- Driven belt wheel on a robot's elbow shaft; it also carries the ring that measures the joint.
- Datum: underside of the lower bearing's inner ring, z = 0. That ring is Ø28.8 outside, and the wheel is clamped against it.
- Belt: GT2, 6 wide, z -9.5 to -3.5, from a 16-tooth pinion; ratio 5:1.
- Shaft: Ø24.99 with a flat 11.5 from the axis, which is full over only 2.5 mm of the wheel's seat.
- Locknut: Ø38 x 7, bearing at z -5, turned by a hook spanner from below.
- Encoder ring: bore 43, 1.5 thick, top face at z -1, with a flat 1 deep opposite the shaft's.
- Fixed parts below begin at z -12.5, but for the tip of a cable clip's screw, which reaches z -11.3 at 20 to 23 mm from the axis.
- Torque 1.3 N m at peak.
- 200 a year.

Five times 16 teeth makes 80, with a pitch diameter of 50.9 mm. The belt then pulls with 1.3/0.0255 = 51 N. Such a light load allows aluminium. The blank is turned, and the GT2 grooves are milled with a cutter of the belt's own tooth form.

Height is short, so the nut sinks into the wheel. A Ø43 recess, 5.5 mm deep, leaves 2.5 mm round the nut and still 2.9 mm of rim under the grooves. The hook spanner does not fit: its jaw is wider than that gap, and only 1.5 mm of the nut stands out below the wheel. The nut must be turned by a socket with four dogs instead, at most Ø42 outside. The toothed part is 8 mm wide, 1 mm more than the belt on each side.

On top a Ø28.5 collar touches only the bearing's inner ring. Round it a step of 42.96 mm, 1 mm high, centres the encoder ring, and its flat sets the ring's angle. The bore has a flat as well. Even without friction under the nut it would carry 1.3 N m at about 65 MPa, well within 6061.

The part in build123d (millimetres):

```python
"""Elbow wheel."""

import math
from functools import cache
from build123d import *

CUT = Mode.SUBTRACT
BEARINGS = {608: (8, 22, 7), 688: (8, 16, 5), 695: (5, 13, 4), 698: (8, 19, 6), 6805: (25, 37, 7), 6810: (50, 65, 7)}
PILOT_PLAY = 0.04
GROOVES = {2: (0.6, 0.78, 8, 0.15), 5: (1.6, 2.2, 6, 0.48)}  # GT2 and HTD 5M: bottom radius, depth, flank angle, tip radius


def polar(radius, angle, centre=(0, 0)):
    return centre[0] + radius * math.cos(math.radians(angle)), centre[1] + radius * math.sin(math.radians(angle))


WHEEL_STEP = 1
ELBOW_RING = (43, 50)
RING_FLAT = 1
ELBOW_TEETH = ((16, 48), (16, 80))
ELBOW_BEARINGS_Z = (21, 40)
ELBOW_WHEEL_Z = (10.5, 18.5)
SHAFT_FLAT = 11.5
WHEEL_RECESS_Z = 16
ELBOW_COLLAR = 28.5


def rod(d, z0, z1, points=((0, 0),), mode=Mode.ADD):
    with Locations(*[(x, y, (z0 + z1) / 2) for x, y in points]):
        Cylinder(d / 2, abs(z1 - z0), mode=mode)


def prism(sketch, start, end, mode=Mode.ADD, along="z", taper=0):
    """Extrudes a sketch along an axis; the sketch's u and v are the two other axes in their order."""
    plane = {"z": Plane.XY.offset(start), "y": Plane.XZ.offset(-start), "x": Plane.YZ.offset(start)}[along]
    extrude(plane * sketch, (start - end) if along == "y" else (end - start), taper=taper, mode=mode)


def pitch_d(teeth, pitch):
    return teeth * pitch / math.pi


def tip_d(teeth, pitch):
    """A toothed pulley's outside diameter: GT2 or HTD 5M."""
    return round(pitch_d(teeth, pitch) - {2: 0.51, 5: 1.14}[pitch], 2)


def groove_flank(teeth, pitch):
    """One side of the groove that lies on the x axis: its bottom, both ends of the flank, the middle of the tip's round, and the rim."""
    (r, depth, angle, tip), rim = GROOVES[pitch], tip_d(teeth, pitch) / 2
    centre = (rim - depth + r, 0)
    foot, beside = polar(r, 90 + angle, centre), polar(r + tip, 90 + angle, centre)
    ahead = Vector(beside).dot(Vector(polar(1, angle)))
    flank = math.sqrt(ahead ** 2 + (rim - tip) ** 2 - math.hypot(*beside) ** 2) - ahead
    corner = polar(flank, angle, beside)
    out = math.degrees(math.atan2(corner[1], corner[0]))
    return (rim - depth, 0), foot, polar(flank, angle, foot), polar(tip, (angle - 90 + out) / 2, corner), polar(rim, out)


def groove_sides(teeth, pitch, k):
    """Both sides of the k-th groove, the clockwise one first."""
    a = 360 * k / teeth
    return [[polar(side * v, a + 90, polar(u, a)) for u, v in groove_flank(teeth, pitch)] for side in (-1, 1)]


@cache
def pulley_section(teeth, pitch):
    with BuildSketch() as sketch:
        with BuildLine():
            for k in range(teeth):
                sides = groove_sides(teeth, pitch, k)
                ThreePointArc(sides[0][1], sides[0][0], sides[1][1])
                for _, foot, top, corner, rim in sides:
                    Line(foot, top)
                    ThreePointArc(top, corner, rim)
                ThreePointArc(sides[1][-1], polar(tip_d(teeth, pitch) / 2, 360 * (k + 0.5) / teeth), groove_sides(teeth, pitch, k + 1)[0][-1])
        make_face()
    return sketch.sketch


def d_section(d, flat, angle=0):
    """A round with one flat, which lies flat from the centre."""
    with BuildSketch() as sketch:
        Circle(d / 2)
        with Locations(polar(flat + d / 2, angle)):
            Rectangle(d, d, angle, mode=CUT)
    return sketch.sketch


def ring_pilot(ring, angle, play=PILOT_PLAY):
    """The flat clocks an encoder ring: it faces the read head in the middle of the joint's range."""
    return d_section(ring[0] - play, (ring[0] - play) / 2 - RING_FLAT, angle)


@cache
def make_elbow_wheel():
    """GT2, with the locknut sunk into its underside. The brief's datum, the bearing's underside, lies at z = 21 here."""
    z0, z1 = ELBOW_WHEEL_Z
    with BuildPart() as part:
        prism(pulley_section(ELBOW_TEETH[1][1], 2), z0, z1)
        prism(ring_pilot(ELBOW_RING, 180), z1, z1 + WHEEL_STEP)
        rod(ELBOW_COLLAR, z1, ELBOW_BEARINGS_Z[0])
        rod(43, z0, WHEEL_RECESS_Z, mode=CUT)
        prism(d_section(BEARINGS[6805][0] + 0.06, SHAFT_FLAT + 0.03), z0, ELBOW_BEARINGS_Z[0], CUT)
    return part.part


result = make_elbow_wheel()
```
